Shape the port wing's main body for a 7.1 kg mapping drone. It must lift 31 N at 18 m/s with a lift coefficient of about 0.7, and 93 N in a 3 g pull-up.

Datum: x out from the centre line, y aft of the root's leading edge, z above the belly.

- Root rib: ends at x = 111, chord 262 mm, 31 mm thick, underside flat at z = 110.
- The rib's lock, 28 mm wide at y 89, reaches on to x = 123, and the fuselage's pin passes through it to x = 125.4. The lock's button is pressed from above the wing.
- The tip must stay within x = 1,200.
- Carbon spars, fitted from below: 16 mm at y 47, z 121, to x = 800; 14 mm at y 171, z 120, to x = 530. An 8 mm tube continues the front one to x = 950.
- A boom carrier, 38 mm wide, sits round both spars at x = 438.
- Aileron: x 540 to 885, hinged near y = 200, with a 28 x 13 x 24 mm servo.
- Cables enter at y = 133 and run to boom and servo.
- A separate tough strip will cover the outer leading edge.
- A 5 mm bush enters from the front at x 978, z 120. In the starboard wing, this one's mirror image, it holds a pitot tube, with a hose to an airspeed sensor at x 810, y 78. Here the ways for the hose and the sensor's lead stay empty.

At 18 m/s the air gives 198 Pa, so 31 N at a coefficient of 0.7 needs 0.22 m². The full 262 mm chord is held to x = 430 and then tapers to a slim raised tip at x = 1,080.

The spars take the bending, so the body only has to hold shape. That suits moulded bead foam. The section is flat below and 12% thick, and its trailing edge is 3 mm so that beads fill it.

Spars, boom carrier and wiring go in from below: open channels for the spars, a recess for the boom carrier, and seven bays that hollow the wing to 4 mm under the upper skin. Foam ribs remain between the bays. The root lock's recess, 16 x 29 mm, goes right through the upper skin to make room for its button. A 3 mm rebate takes flat panels that close the underside as far as x = 875; tape covers the open channels beyond.

From x = 600 outward the leading edge is cut back 6 mm for the tough strip. The aileron and servo openings are moulded in. Three 2.5 mm hinge holes and the bush's hole run across the mould's pull, so they are drilled afterwards.

CAD program (CadQuery, mm):

```python
"""Port wing."""

import math
import cadquery as cq

FLAT_FOIL = [(0, 30, 30), (1, 45, 17), (4, 63.5, 7.5), (9, 79.5, 2), (16, 92.5, 0), (25, 99.3, 0), (36, 99, 0), (49, 91, 0), (64, 72.3, 0), (81, 42.7, 0), (100, 0, 0)]
BLUNT = 3  # trailing edges, thick enough for the beads to fill
WING_Z, CHORD, WING_T, TIP_X = 110, 262, 31, 1080
ROOT_X = 99
PANEL_X = 111
WING = [(PANEL_X, 0, CHORD, WING_Z, WING_T), (430, 0, CHORD, WING_Z, WING_T), (540, 0, 254, WING_Z, 30), (650, 2, 244, WING_Z, 28),
        (800, 9, 229, WING_Z, 25), (890, 19, 219, WING_Z, 22), (970, 33, 209, 113, 19), (1020, 51, 203, 117, 15),
        (1054, 74, 199, 120, 12), (1073, 105, 196, 123, 9), (TIP_X, 150, 194, 125, 5)]
EDGE_FROM, EDGE_DEPTH = 600, 6
PITOT_X = 978
PITOT_Z = 120
PITOT_BUSH_D = 5
PITOT_BUSH = (33, 54)
PANEL_T, TOP_SKIN = 3, 4  # underside panels and the foam over the bays
SPARS = [(47, 16, 14, 800, 700), (171, 14, 12, 530, 500)]
SLIDE = 0.1
TIP_SPAR_D = 8
TIP_SPAR = (760, 950)
TIP_FLANGE = 2
BAYS = [(133, 268, 61, 160), (276, 419, 61, 160), (457, 590, 61, 160), (650, 756, 61, 168), (764, 868, 61, 163), (119, 268, 182, 222), (276, 412, 182, 222)]
INNER_PANEL = [(PANEL_X, 33), (419, 33), (419, 228), (PANEL_X, 228)]
OUTER_PANEL = [(457, 33), (800, 33), (875, 42), (875, 170), (540, 188), (457, 188)]
WIRE_Y, PLUG_Y, WIRE_Z = 130, 133, 123  # wire way into the boom, and root plug
PLUG_FLANGE = (53, 12.5, 1)
LOCK_Y = 89
LOCK_X = 115
AILERON_AT, AILERON_SWEEP, AILERON_SPAN = (635, 200, 114), 3, (-95, 250)
AILERON_HINGES = (-65, 65, 195)
HINGE_GAP, END_GAP = 0.8, 1
HINGE_D = 2.5
HINGE_L = 13
HINGE_SINK = 6
ROD_L = 55
BIG_SERVO = (28, 13, 24)
SERVO_NECK, SERVO_NOSE, SERVO_LUG = 5, 6.5, 4.5
BOOM_X = 438
CLAMP_HALF = 19
PYLON_WALL = 2
AIRSPEED_AT = (-810, 78)

AILERON_FRAME = cq.Plane(cq.Location(AILERON_AT, (0, 0, 1), -AILERON_SWEEP))


def block(xs, ys, zs, plane="XY"):
    """A box between limits."""
    (x0, x1), (y0, y1), (z0, z1) = xs, ys, zs
    return cq.Workplane(plane).transformed(offset=(x0, y0, z0)).box(x1 - x0, y1 - y0, z1 - z0, centered=False)


def barrel(xs, y, z, d):
    """A round bar along X."""
    return cq.Workplane("YZ", origin=(xs[0], y, z)).circle(d / 2).extrude(xs[1] - xs[0])


def prism(corners, limits):
    """A polygon extruded between two heights."""
    return cq.Workplane("XY", origin=(0, 0, limits[0])).polyline(corners).close().extrude(limits[1] - limits[0])


def about(middle, size):
    return middle - size / 2, middle + size / 2


def row_at(rows, x):
    """The row at x, on curves that pass through the given rows and never overshoot them."""
    rates = [[(v - u) / (b[0] - a[0]) for u, v in zip(a, b)] for a, b in zip(rows, rows[1:])]
    slopes = [rates[0], *([2 * p * q / (p + q) if p * q > 0 else 0 for p, q in zip(a, b)] for a, b in zip(rates, rates[1:])), rates[-1]]
    k = max([0] + [i for i, row in enumerate(rows[:-1]) if row[0] <= x])
    h = rows[k + 1][0] - rows[k][0]
    t = (x - rows[k][0]) / h
    return [(1 + 2 * t) * (1 - t) ** 2 * a + t * (1 - t) ** 2 * h * p + t * t * (3 - 2 * t) * b + t * t * (t - 1) * h * q
            for a, b, p, q in zip(rows[k], rows[k + 1], slopes[k], slopes[k + 1])]


def stations(rows, count, limits=None):
    """Rows at even steps along the outline, closer where it turns in."""
    x0, x1 = limits or (rows[0][0], rows[-1][0])
    fine = [row_at(rows, x0 + (x1 - x0) * k / 2000) for k in range(2001)]
    run = [0]
    for a, b in zip(fine, fine[1:]):
        run.append(run[-1] + math.hypot(b[0] - a[0], 2 * (b[1] - a[1])))
    return [fine[min(range(2001), key=lambda i: abs(run[i] - run[-1] * k / (count - 1)))] for k in range(count)]


def foil(row):
    """An aerofoil across X with a blunt trailing edge."""
    x, nose, tail, base, thick = row
    faces = [[cq.Vector(x, nose + (tail - nose) * o[0] / 100, base + thick * o[i] / 100 + lip * (o[0] / 100) ** 2) for o in FLAT_FOIL]
             for i, lip in ((1, BLUNT), (2, 0))]
    return cq.Wire.assembleEdges([*(cq.Edge.makeSpline(f, parameters=list(range(len(f)))) for f in faces),
                                  cq.Edge.makeLine(faces[0][-1], faces[1][-1])])


def wing_top(x, y):
    """Height of the wing's upper face."""
    _, nose, tail, base, thick = row_at(WING, x)
    u = (y - nose) / (tail - nose)
    return base + thick * row_at(FLAT_FOIL, 100 * u)[1] / 100 + BLUNT * u * u


def wing_skin():
    return cq.Workplane(obj=cq.Solid.makeLoft([foil(row) for row in stations(WING, 44)]))


def spar_z(tube):
    return WING_Z + PANEL_T + tube / 2


def cut_out(wing):
    """Takes the aileron and its servo out of the fixed panel."""
    wing = wing.cut(block((AILERON_SPAN[0] - END_GAP, AILERON_SPAN[1] + END_GAP), (-HINGE_GAP, 120), (-40, 40), AILERON_FRAME))
    length, thick, high = BIG_SERVO
    face = WING_Z - AILERON_AT[2]
    axis_y = -math.sqrt(ROD_L ** 2 - (face + thick / 2) ** 2)
    nose = axis_y + SERVO_NOSE
    wing = wing.cut(block((-(SERVO_NECK + high + 0.3), 4), (nose - length - SERVO_LUG - 0.3, nose + SERVO_LUG + 0.3), (face - 5, face + thick), AILERON_FRAME))
    return wing.cut(block((-35, 9), (axis_y - 31, axis_y + 16), (face - 5, face), AILERON_FRAME))


def hinge_hole(x):
    """A countersunk hinge hole, running forward from the aileron's gap."""
    r, sink_r, mouth = HINGE_D / 2, HINGE_SINK / 2 + 0.3, -HINGE_GAP
    profile = [(0, mouth + 0.3), (sink_r, mouth + 0.3), (r, mouth - (HINGE_SINK - HINGE_D) / 2), (r, mouth - HINGE_L), (0, mouth - HINGE_L)]
    return cq.Workplane(AILERON_FRAME).transformed(offset=(x, 0, 0)).polyline(profile).close().revolve(360, (0, 0), (0, 1))


def edge_band():
    """Plan of the guard that runs along the outer leading edge and round the tip."""
    line = []
    for x, nose, *_ in stations(WING, 16, (EDGE_FROM, TIP_X - 1)):
        slope = row_at(WING, x + 0.5)[1] - row_at(WING, x - 0.5)[1]
        line.append((x - EDGE_DEPTH * slope / math.hypot(1, slope), nose + EDGE_DEPTH / math.hypot(1, slope)))
    line += [(TIP_X - EDGE_DEPTH + 1, 175), (TIP_X - EDGE_DEPTH + 2, 205)]
    return (
        cq.Workplane("XY", origin=(0, 0, WING_Z - 20))
        .moveTo(*line[0])
        .spline(line[1:], includeCurrent=True)
        .lineTo(TIP_X + 20, line[-1][1])
        .lineTo(TIP_X + 20, -20)
        .lineTo(line[0][0], -20)
        .close()
        .extrude(70)
    )


def bay(x0, x1, y0, y1):
    """A pocket in the wing's underside whose ceiling follows the upper face."""
    ends = []
    for x in (x0, x1):
        roof = [cq.Vector(x, y, wing_top(x, y) - TOP_SKIN) for y in (y0 + (y1 - y0) * k / 4 for k in range(5))]
        floor = [roof[-1], cq.Vector(x, y1, WING_Z - 5), cq.Vector(x, y0, WING_Z - 5), roof[0]]
        ends.append(cq.Wire.assembleEdges([cq.Edge.makeSpline(roof), *(cq.Edge.makeLine(a, b) for a, b in zip(floor, floor[1:]))]))
    return cq.Workplane(obj=cq.Solid.makeLoft(ends, True))


def wing_moulding():
    under, rebate = WING_Z - 5, WING_Z + PANEL_T
    wing = cut_out(wing_skin().cut(edge_band()))
    wing = wing.cut(prism([(x - 5 * (x == PANEL_X), y) for x, y in INNER_PANEL], (under, rebate)))
    wing = wing.cut(prism(OUTER_PANEL, (under, rebate)))
    for limits in BAYS:
        wing = wing.cut(bay(*limits))
    clamp = about(BOOM_X, 2 * CLAMP_HALF)
    for y, tube, _, end, _ in SPARS:  # channels, open below
        wing = wing.cut(block((ROOT_X, end), about(y, tube), (under, spar_z(tube))))
        wing = wing.cut(barrel((ROOT_X, end), y, spar_z(tube), tube))
        wing = wing.cut(block(clamp, about(y, tube + 6.5), (under, spar_z(tube))))  # boom carrier, with room for its moulding gate and its rings round the spars
        wing = wing.cut(barrel(clamp, y, spar_z(tube), tube + 2 * PYLON_WALL + 0.6))
    y, tube, _, end, _ = SPARS[0]
    for xs, d in (((end, end + TIP_FLANGE), tube), ((end, TIP_SPAR[1]), TIP_SPAR_D)):  # the tip spar and its bush
        wing = wing.cut(block(xs, about(y, d), (under, spar_z(tube))))
        wing = wing.cut(barrel(xs, y, spar_z(tube), d))
    wing = wing.cut(block(clamp, (SPARS[0][0], SPARS[1][0]), (under, WIRE_Z + 6)))
    wing = wing.cut(block((ROOT_X, BAYS[0][0] + 1), (LOCK_Y, PLUG_Y + PLUG_FLANGE[0] / 2 + 1), (under, WIRE_Z + 7)))  # root plug
    wing = wing.cut(block((BAYS[0][1] - 1, BAYS[1][0] + 1), about(PLUG_Y, 44), (under, WIRE_Z + 6)))  # wire ways through the ribs
    wing = wing.cut(block((BAYS[2][1] - 1, AILERON_AT[0] - 20), about(WIRE_Y + 8, 10), (under, WIRE_Z - 2)))
    wing = wing.cut(block((BAYS[2][1] - 1, BAYS[4][0] + 1), about(AIRSPEED_AT[1], 8), (under, WIRE_Z - 2)))
    wing = wing.cut(block((BAYS[4][1] - 1, PITOT_X), about(AIRSPEED_AT[1], 6), (under, PITOT_Z + 3.5)))  # pitot hose, and its bend
    wing = wing.cut(block((PITOT_X - 18, PITOT_X + 4), (PITOT_BUSH[1], AIRSPEED_AT[1] + 3), (under, PITOT_Z + 3.5)))
    return wing.cut(block((ROOT_X, LOCK_X + 12), about(LOCK_Y, 29), (under, 160)))  # root lock


def make_port_wing():
    """The foam moulding with the holes that lie across its mould's pull."""
    pitot_hole = (
        cq.Workplane("XZ", origin=(PITOT_X, PITOT_BUSH[0] - 1, PITOT_Z))
        .circle((PITOT_BUSH_D + SLIDE) / 2)
        .extrude(-(PITOT_BUSH[1] + 4 - PITOT_BUSH[0] + 1))
    )
    wing = wing_moulding().cut(pitot_hole)
    for x in AILERON_HINGES:
        wing = wing.cut(hinge_hole(x))
    return wing


result = make_port_wing()
```
